In a camera turntable this piece joins the tilt drive's shaft to one side of the camera frame. The datum is the shaft's end face, on the tilt axis.

- Shaft: 44 mm bore; six M5 threads on 56 mm at 0°, 45°, 135°, 180°, 225° and 315°; a 4 mm dowel at 270°. The hollow shaft must be closed against weather.
- Camera frame: its flange rests 36 mm above the axis, with four M5 screws at 20 mm pitch, 8.5 mm from the datum, and a 4 mm dowel in the middle that sets the line of sight. The frame's side is 14.5 mm from the datum.
- Behind it, inside the shaft's bore, a cam shaft is fixed: its flange 3 mm behind the datum, spigot 15.95 mm, four M4 on 34 mm at 45°, 135°, 225° and 315°, two 4 mm dowels on the same circle at 90° and 180°. All angles run anticlockwise from the right, seen from the camera.
- Load: 125 N down, 8 N m drive torque, 62 N m when the cam hits a stop.
- Cameras are changed often, outdoors.
- 50 a year.

Camera screws go in and out of this piece in all weathers. Stainless 303 keeps its threads and dowel hole sound without paint, at about three times aluminium's weight.

It is a plate 13.5 mm thick, which leaves 1 mm to the frame. The lower part is 70 mm wide and follows the shaft's screw circle. On top it widens to a ledge 84 mm long and 10 mm deep, with M5 threads 7.5 mm deep.

On the back a 43.95 mm pilot, 3 mm long, centres it in the shaft. Pilot and outline are milled in one set-up, so that the ledge is true to the axis. The pilot's end is the cam shaft's seat, with a 16 mm bore, four M4 threads and two tight dowel holes.

The M5 heads are sunk below the front face. An O-ring groove between the pilot and these screws closes the hollow shaft. The dowels, loose in this plate on the shaft's side, fix the angles.

The model, in OpenSCAD:

```openscad
// Drive trunnion. z = 0 lies on the tilt axis, 2.5 behind the shaft's end face; z points to the camera, y up.

$fn = 96;
eps = 0.01;

PITCH = [[4, 0.7], [5, 0.8]];
CLEAR = 5.5;      // M5
HEAD_BORE = 9.5;  // M5
HEAD_ROOM = 0.2;  // a counterbore is this much deeper than its head
SLIP = 0.05;
LEAD = 0.5;
// O-rings
CORD = 1.5;
GROOVE_W = 2;
GROOVE_DEEP = 1.15;
// m6 pins: the holes that keep them, and those that come off
DOWEL_D = 4;
DOWEL_TIGHT = 3.98;
DOWEL_LOOSE = 4.03;
DOWEL_IN = 7;
SHAFT_FACE = 2.5;
SHAFT_BORE = 44;
TRUNNION_PCD = 56;
TRUNNION_ANGLES = [0, 45, 135, 180, 225, 315];
TRUNNION_ORING = 46;  // shuts the hollow shaft, inside the trunnion's screws
DOWEL_AT = [0, -TRUNNION_PCD / 2];
PILOT_L = 3;
TRUNNION_R = 35;
TRUNNION_OUT = 16;
LEDGE_L = 84;
LEDGE_LOW = 26;
LEDGE_TOP = 36;
LEDGE_R = 3.5;
LEDGE_CORNER = 2.5;
PAYLOAD_HOLES = [-30, -10, 10, 30];
PAYLOAD_HOLE_OUT = 11;
PAYLOAD_DOWEL_DEEP = 7;  // one 4 H7 hole in the middle of the ledge sets the line of sight
CAM_PCD = 34;
CAM_SPIGOT_D = 16;
CAM_SEAT = SHAFT_FACE - PILOT_L;

function polar(r, angle) = [r * cos(angle), r * sin(angle)];
function circle_of(pcd, count, start = 0) =
    [for (k = [0 : count - 1]) polar(pcd / 2, start + k * 360 / count)];

TRUNNION_SCREWS = [for (angle = TRUNNION_ANGLES) polar(TRUNNION_PCD / 2, angle)];
CAM_SCREWS = circle_of(CAM_PCD, 4, 45);
CAM_DOWELS = [for (angle = [90, 180]) polar(CAM_PCD / 2, angle)];
TAP_PAYLOAD = [5, 7.5];
TAP_CAM = [4, 7.2];
DOWEL_DEEP = DOWEL_IN + 1;

// Places on a face at height z that looks up, or down.
module on_face(points, z, down = false) {
    for (p = points)
        translate([p[0], p[1], z]) rotate([down ? 180 : 0, 0, 0]) children();
}

// The payload's holes in the top of a ledge.
module ledge_holes(z, places = PAYLOAD_HOLES) {
    for (x = places)
        translate([x, LEDGE_TOP, z]) rotate([-90, 0, 0]) children();
}

module drilled(d, depth) {
    translate([0, 0, -depth]) cylinder(d = d, h = depth + eps);
}

// Threaded holes; the tap drill goes two pitches deeper.
module tapped(d, depth) {
    pitch = lookup(d, PITCH);
    drilled(d, depth);
    drilled(d - pitch, depth + 2 * pitch);
}

module counterbored(d, depth) {
    drilled(CLEAR, depth);
    drilled(HEAD_BORE, d + HEAD_ROOM);
}

// A bore with a lead-in.
module bored(d, depth, lead = LEAD) {
    drilled(d, depth);
    translate([0, 0, -lead - eps])
        cylinder(r1 = d / 2 - eps, r2 = d / 2 + lead + eps, h = lead + 2 * eps);
}

// A spigot with a lead-in.
module pilot(d, length, lead = LEAD) {
    hull() {
        translate([0, 0, -eps]) cylinder(d = d, h = length - lead + eps, $fn = 192);
        cylinder(d = d - 2 * lead, h = length, $fn = 192);
    }
}

// The groove of a face O-ring.
module ring_groove(bore, cord = CORD, width = GROOVE_W) {
    difference() {
        circle(d = bore + cord + width, $fn = 192);
        circle(d = bore + cord - width, $fn = 192);
    }
}

module trunnion_outline() {
    offset(r = -LEDGE_R) offset(delta = LEDGE_R) union() {
        circle(r = TRUNNION_R, $fn = 192);
        translate([-TRUNNION_R, 0]) square([2 * TRUNNION_R, LEDGE_TOP]);
        translate([-LEDGE_L / 2, LEDGE_LOW]) square([LEDGE_L, LEDGE_TOP - LEDGE_LOW]);
    }
}

// The plate seen along y, with the ends of the ledge rounded.
module ledge_profile() {
    offset(r = LEDGE_CORNER) offset(delta = -LEDGE_CORNER)
        translate([-LEDGE_L / 2, SHAFT_FACE]) square([LEDGE_L, TRUNNION_OUT - SHAFT_FACE]);
}

module plate() {
    intersection() {
        translate([0, 0, SHAFT_FACE - eps])
            linear_extrude(TRUNNION_OUT - SHAFT_FACE + 2 * eps) trunnion_outline();
        translate([0, LEDGE_TOP + 1, 0]) rotate([90, 0, 0])
            linear_extrude(LEDGE_TOP + TRUNNION_R + 2) ledge_profile();
    }
}

module trunnion() {
    difference() {
        union() {
            plate();
            translate([0, 0, SHAFT_FACE]) rotate([180, 0, 0]) pilot(SHAFT_BORE - SLIP, PILOT_L);
        }
        on_face(TRUNNION_SCREWS, TRUNNION_OUT) counterbored(5, TRUNNION_OUT - SHAFT_FACE + eps);
        on_face([DOWEL_AT], TRUNNION_OUT) drilled(DOWEL_LOOSE, TRUNNION_OUT - SHAFT_FACE + eps);
        translate([0, 0, SHAFT_FACE - eps])
            linear_extrude(GROOVE_DEEP + eps) ring_groove(TRUNNION_ORING);
        ledge_holes(PAYLOAD_HOLE_OUT) tapped(TAP_PAYLOAD[0], TAP_PAYLOAD[1]);
        ledge_holes(PAYLOAD_HOLE_OUT, [0]) drilled(DOWEL_D, PAYLOAD_DOWEL_DEEP);
        // Seat of the cam shaft
        on_face([[0, 0]], CAM_SEAT, down = true) bored(CAM_SPIGOT_D, PILOT_L);
        on_face(CAM_SCREWS, CAM_SEAT, down = true) tapped(TAP_CAM[0], TAP_CAM[1]);
        on_face(CAM_DOWELS, CAM_SEAT, down = true) drilled(DOWEL_TIGHT, DOWEL_DEEP);
    }
}

trunnion();
```
